- Datum: middle of the jack's front face; y toward the cable, z up, mm.
- Job: insulating wall behind an RJ45 plug. It keeps eight spring contacts in line, seats the circuit board and parts live copper from the metal shell (1,500 V).
- Shell: bore 11.2 x 14.4 at y 16.3, narrowing by 1° a side. Stops at y 7.9; below z -2.4, at y 10.25. Above the port it is open to y 1.6, where it has narrowed to x ±4.94, z 6.94.
- Plug: its nose needs x ±3.1, below z -2.2, free to y 10.24.
- Contacts: pitch 1.02, up to 0.57 wide between y 7.9 and 8.8, moving between z 1.4 and 3.2 there.
- Board: 9.4 x 12.6 x 1.6, front at y 14.3; pushed forward with up to 200 N.
- Contact block, on the board's front: x ±4.9, z -2.95 to 1.35, y 13.3 to 14.3. Snap arms of the housing behind: from x ±5.3 outward, z ±2.2, forward to y 12.5. Both need the carrier's sides open.
- Two strip springs lie in the shell's side grooves, z -2.25 to 0.65, and must not escape inward. The grooves reach x ±6.35 at y 7.9.
- V-0. 500,000 a year.

The plug's nose decides the wall's shape. The wall is 0.9 thick and stands at y 7.9, but below z -2 it steps back to 10.25, just clear of the nose. The step also seats on the backs of the shell's lower stops, so the push on the board reaches the metal.

Eight slots, 0.7 wide, leave ribs of 0.32 between the contacts. Such thin ribs need a stiff plastic that flows well: PBT with 30% glass, V-0.

The board sits in a stepped seat between two channels, which run round its upper and lower edges and stand between its copper and the shell. A canopy with a roof 0.95 thick at its root reaches forward to y 1.8 and covers the moving contacts.

Small keepers reach out to x ±6 and shut the side springs in their grooves. They start above the step, so a two-part mould can still form the piece.

The part in FreeCAD (millimetres):

```python
"""Contact carrier. Its wall shuts the port and combs the contacts; its channels seat the board and part its copper from the metal"""

import math

import FreeCAD as App
import Part
from FreeCAD import Vector

DRAFT, CORE_DRAFT, PLAY, CORNER_R = 0.6, 1, 0.1, 0.3
HALF_W = 7.25
HALF_H = 8
PORT_TOP = 2.7
PORT_FLOOR = -4.3
PORT_END = 7.9
SHOULDER = 1.85
NOSE_END, NOSE_TOP = SHOULDER + 8.4, PORT_FLOOR + 2.3  # RJ45: room for the plug's nose, which stands ahead of its front on the latch's side
NECK_END = 16.3
ROOM_X = 5.6
ROOM_Z = 7.2
FACE_WALL = 1.6
PITCH = 1.02
BOARD_X = 4.7
BOARD_Z = 6.3
BOARD_Y = 14.3
INSERT_X, INSERT_Z, CARRIER_WALL, CHANNEL_Z, BOARD_SEAT = ROOM_X - PLAY / 2, ROOM_Z - PLAY / 2, 0.9, 3.1, 0.45
CANOPY_X, CANOPY_Z, CANOPY_WALL, COMB_SLOT, COMB_Z = 4.9, 6.95, 0.95, 0.7, (1.4, 3.2)
CONTACT_XS = [(pin - 3.5) * PITCH for pin in range(8)]
STRIP_W = 2.9
STRIP_Z = -0.8
KEEPER_X = 6


def block(start, end, half_x, z0, z1):
    """A block from y = start to y = end, narrowing by the draft angle."""
    inset = growth(abs(end - start))
    a, b = (0, inset) if end > start else (inset, 0)
    return Part.makeWedge(
        -half_x + a, min(start, end), z0 + a, z0 + b, -half_x + b,
        half_x - a, max(start, end), z1 - a, z1 - b, half_x - b,
    )


def growth(length):
    """How far a drafted face moves out over a length"""
    return length * math.tan(math.radians(DRAFT))


def nose_step(wall):
    """The step by which the carrier's wall goes round the plug's nose and the body's stops"""
    return block(PORT_END, NOSE_END + wall, HALF_W, -HALF_H, NOSE_TOP + wall)


def carrier_room():
    """The hollow of the contact carrier: a stepped seat for the board between two channels"""
    grow = growth(NECK_END - BOARD_Y)
    x, z = BOARD_X + PLAY / 2 + grow, BOARD_Z + PLAY / 2 + grow
    room = block(NECK_END, BOARD_Y, x, -z, z)
    for half_x, half_z in (BOARD_X - BOARD_SEAT + PLAY, BOARD_Z - BOARD_SEAT), (HALF_W, CHANNEL_Z):
        room = room.fuse(block(NECK_END, PORT_END + CARRIER_WALL, half_x, -half_z, half_z))
    return room.removeSplitter().cut(nose_step(CARRIER_WALL))


def carrier_body():
    """The drafted body of the carrier, with a cone at each corner"""
    x, z = INSERT_X - CORNER_R, INSERT_Z - CORNER_R
    front_r = CORNER_R - (NECK_END - PORT_END) * math.tan(math.radians(CORE_DRAFT))
    wide = Part.makeWedge(
        -x - front_r, PORT_END, -z, -z, -INSERT_X,
        x + front_r, NECK_END, z, z, INSERT_X,
    )
    tall = Part.makeWedge(
        -x, PORT_END, -z - front_r, -INSERT_Z, -x,
        x, NECK_END, z + front_r, INSERT_Z, x,
    )
    profile = Part.makePolygon([
        Vector(x, PORT_END, z),
        Vector(x + front_r, PORT_END, z),
        Vector(x + CORNER_R, NECK_END, z),
        Vector(x, NECK_END, z),
        Vector(x, PORT_END, z),
    ])
    corner = Part.Face(profile).revolve(Vector(x, 0, z), Vector(0, -1, 0), 90)
    corners = [corner, corner.mirror(Vector(0, 0, 0), Vector(1, 0, 0))]
    corners += [c.mirror(Vector(0, 0, 0), Vector(0, 0, 1)) for c in corners]
    return wide.multiFuse([tall] + corners).removeSplitter()


back, inner_x, inner_z, lowest = PORT_END + CARRIER_WALL, CANOPY_X - CANOPY_WALL + PLAY, CANOPY_Z - CANOPY_WALL, PORT_TOP + PLAY

carrier = carrier_body().cut(carrier_room()).cut(nose_step(0))

# Keepers that shut the shield springs in their grooves
carrier = carrier.fuse(block(back, PORT_END, KEEPER_X, NOSE_TOP + CARRIER_WALL, STRIP_Z + STRIP_W / 2))

# Canopy between the contacts and the metal
front = FACE_WALL + 2 * PLAY
grow = growth(PORT_END - front)
canopy = block(PORT_END, front, CANOPY_X, lowest, CANOPY_Z).cut(
    block(front, PORT_END, inner_x + grow, 0, inner_z + grow)
)
carrier = carrier.fuse(canopy).removeSplitter()

comb = [
    Part.makeBox(COMB_SLOT, CARRIER_WALL, COMB_Z[1] - COMB_Z[0], Vector(x - COMB_SLOT / 2, PORT_END, COMB_Z[0]))
    for x in CONTACT_XS
]

result = carrier.cut(Part.makeCompound(comb)).removeSplitter()
Part.show(result)
```
